On top of a robot's forearm, a sprung carriage takes up slack in a hose. We need the beam that everything in this unit is screwed to. Count from its front end along the centre line.

A steel deck supports it from below between 170 and 610 mm, with M6 screws at 200, 320, 440 and 560 mm. On top sit two end blocks, each 30 mm long and 80 mm wide, centred at 15 and 825 mm. Each has two M6 screws, 7 mm either side of its centre. Two stop buffers take one M6 each at 70 and 800 mm. Between them the carriage travels only 2 mm above the beam's top.

The front block may be pulled down with 400 N. The unit rides on the arm, so keep it light. Quantity: 1,500 a year.

It is 840 mm of constant section with threads on one line, which suits an extrusion. The yearly need is about 1,260 m of profile, enough to justify a die.

The section is 80 × 30 mm, as wide as the blocks. It has two hollows with 3 mm walls and a 14 mm web between them. All threads go into that web: an M6 leaves 4 mm of metal on each side. They are 14 mm deep from above and below, and no two share a place along the beam.

The pull of 400 N acts 185 mm ahead of the first deck screw, 74 N m. With a section modulus of about 7,400 mm³ that is 10 MPa, and the end sinks by about 0.1 mm. A solid bar would weigh 5.4 kg and this weighs about 2.2 kg.

In 6061-T6 it is sawn to length and tapped. The top stays flat and plain, so the carriage clears it.

The part in FreeCAD (millimetres):

```python
"""Rail. An extrusion with two hollows; its screws go into the web between them."""

import FreeCAD as App
import Part
from FreeCAD import Vector

X, Z = Vector(1, 0, 0), Vector(0, 0, 1)


def at_z(z, spots):
    return [Vector(x, y, z) for x, y in spots]


PITCH = {3: 0.5, 4: 0.7, 5: 0.8, 6: 1, 8: 1.25, 10: 1.5, 12: 1.75, 16: 2}
RAIL_LENGTH = 840
RAIL_SECTION = (80, 30, 3, 14)
RAIL_SCREWS = [(-200 - 120 * k, 0) for k in range(4)]
BLOCK = (30, 80, 40)
CARRIAGE = (120, 80, 60)
CARRIAGE_X = -730
CARRIAGE_STROKE = 590
STOP_BUFFER_OUTSIDE = 20
CARRIAGE_STOPS = [(CARRIAGE_X + stroke + side * (CARRIAGE[0] + STOP_BUFFER_OUTSIDE) / 2, 0) for stroke, side in ((0, -1), (CARRIAGE_STROKE, 1))]
BLOCK_SCREWS = [(-7, 0), (7, 0)]
BLOCKS_X = (-BLOCK[0] / 2, BLOCK[0] / 2 - RAIL_LENGTH)
# Tapped holes: at, into, d, depth
RAIL_HOLES = [(at_z(0, RAIL_SCREWS), Z, 6, 14),
              (at_z(RAIL_SECTION[1], [(x + u, v) for x in BLOCKS_X for u, v in BLOCK_SCREWS] + CARRIAGE_STOPS), Z * -1, 6, 14)]


def rounded_bar(y, z, width, height, radius):
    """A bar along the whole rail, centred on y and z, with its long edges rounded."""
    bar = Part.makeBox(RAIL_LENGTH, width, height, Vector(-RAIL_LENGTH, y - width / 2, z - height / 2))
    long_edges = [e for e in bar.Edges if abs(e.tangentAt(e.FirstParameter).dot(X)) > 0.99]
    return bar.makeFillet(radius, long_edges)


def rod(points, way, diameter, length):
    return [Part.makeCylinder(diameter / 2, length, point, way) for point in points]


def drill(shape, *groups):
    for at, into, d, depth in groups:
        for tool in rod(at, into, d, depth) + rod(at, into, *pilot_hole(d, depth)):
            shape = shape.cut(tool)
    return shape


def pilot_hole(d, depth):
    """Diameter and depth of what is drilled before a tap."""
    return d - PITCH[d], depth + 2 * PITCH[d]


width, height, wall, web = RAIL_SECTION
hollow = (width - web) / 2 - wall
part = rounded_bar(0, height / 2, width, height, 1)
for side in (-1, 1):
    part = part.cut(rounded_bar(side * (hollow + web) / 2, height / 2, hollow, height - 2 * wall, 3))
part = drill(part, *RAIL_HOLES)

result = part
Part.show(result)
```
